Four posts hang a drone's battery plate under its frame plate, and a thin plastic box rides on the same posts. The frame plate sits on the post's top and the battery plate against its foot; at each end an M4 screw enters by 6.5 mm. The box's roof comes between the two plates, in a rubber grommet with an 8 mm bore, 14 mm across and 7.5 mm high, which rests on the battery plate. The box must not carry or loosen the battery's load, and it mustn't ride up the post. All the posts together hold about 4 kg, and the craft pulls 3.5 g at full thrust with empty claws, so reckon with 35 N on each. It's 40 a year.

The battery's load has to pass from plate to plate through metal, with the rubber only along for the ride. So the post has two diameters. The lower 7.5 mm is 8 mm across and fills the grommet's bore exactly over its height. Above it a 12 mm head, 8 mm long, overlaps the rubber by 2 mm all round and keeps the box from riding up. Tightening the screws clamps the post, never the grommet.

The whole is 15.5 mm long. Two screws take 13 mm of that, so their ends stay 2.5 mm apart, and a single M4 thread can run right through.

Strength isn't a question: 35 N on the 38 mm² round the thread is about 0.9 MPa. It is turned from 6061 bar, with 0.3 mm chamfers at the foot and under the head, where the rubber slides on.

The part in FreeCAD (millimetres):

```python
"""Hanger. Stands on the battery plate, and is tapped M4 right through"""

import FreeCAD as App
import Part
from FreeCAD import Vector

PLATE_T = 1.5  # the grommet's groove, which holds the box's roof
EDGE = 0.3  # lead-in chamfers and broken edges
HANGER_D = 8
HANGER_HEAD_D = 12
HANGER_HEAD_L = 8
ROOF_LIP = 3
HANGER_L = HANGER_HEAD_L + 2 * ROOF_LIP + PLATE_T


def rims(shape, radius, *heights):
    """The round edges of that radius at those heights."""
    return [e for e in shape.Edges if isinstance(e.Curve, Part.Circle)
            and abs(e.Curve.Radius - radius) < 1e-3
            and any(abs(e.Curve.Center.z - z) < 1e-3 for z in heights)]


hanger = Part.makeCylinder(HANGER_D / 2, HANGER_L)
head = Part.makeCylinder(HANGER_HEAD_D / 2, HANGER_HEAD_L, Vector(0, 0, HANGER_L - HANGER_HEAD_L))
hanger = hanger.fuse(head).removeSplitter()
hanger = hanger.makeChamfer(
    EDGE, rims(hanger, HANGER_D / 2, 0) + rims(hanger, HANGER_HEAD_D / 2, HANGER_L - HANGER_HEAD_L))
hanger = hanger.cut(Part.makeCylinder(4 / 2, HANGER_L + 2, Vector(0, 0, -1)))

result = hanger
Part.show(result)
```
